A 55 g stereo camera must hang rigidly under a quadcopter's upper frame plate, so that its aim stays true through vibration and landings. Taking the plate's underside and the camera's flat back as datums, the camera's two M3 threads, 6 mm deep and 45 mm apart, lie 14.5 mm below the plate; the plate is 1.5 mm thick and has 3.4 mm holes 12.7 mm behind the camera's back, 21 mm either side of the middle, reached from above only. Speed controllers below leave 22 mm of height, and the yearly need is 100.

Two faces at right angles with four holes are a length of standard angle, so this is sawn from 6061-T6 angle, 20 x 20 x 3 mm, and drilled in a jig.

The camera's threads fix the leg: they lie 14.5 mm down, and a 20 mm leg leaves 3.8 mm of metal below the 3.4 mm holes. A 15 mm angle would end just past their centres. The leg also stays 2 mm inside the height allowed.

The top leg is tapped M3, since its screws come from above and no nut could be held underneath. Its 3 mm give six turns of thread. The length of 56 mm leaves the same 3.8 mm outside the camera's holes.

The model, in build123d:

```python
"""Camera bracket. A length of angle, with its corner on the origin."""

from build123d import *

M3_CLEAR = 3.4
GAP_HALF = 14.5
PANEL_FACE = 85
PANEL_T = 2
STEREO = (17, 80, 25)
STEREO_HOLES = 45
STEREO_BACK = PANEL_FACE - PANEL_T - 0.3 - STEREO[0]
ANGLE_LEG, ANGLE_T, ANGLE_L, ANGLE_SCREW_AT = 20, 3, 56, (53, 21)


def facing(origin, way, x=None):
    """A place whose z points along way."""
    return Location(Plane(origin, x_dir=x, z_dir=way))


ANGLE_SCREWS = [(ANGLE_SCREW_AT[0], s * ANGLE_SCREW_AT[1]) for s in (1, -1)]

with BuildPart() as angle:
    with BuildSketch(Plane.XZ):
        Polygon((0, 0), (-ANGLE_LEG, 0), (-ANGLE_LEG, -ANGLE_T), (-ANGLE_T, -ANGLE_T), (-ANGLE_T, -ANGLE_LEG), (0, -ANGLE_LEG), align=None)
    extrude(amount=ANGLE_L / 2, both=True)
    with Locations(*[(x - STEREO_BACK, y) for x, y in ANGLE_SCREWS]):
        Hole(1.5, ANGLE_T)
    with Locations(*[facing((0, s * STEREO_HOLES / 2, -GAP_HALF), (1, 0, 0)) for s in (1, -1)]):
        Hole(M3_CLEAR / 2, ANGLE_T)

result = angle.part
```
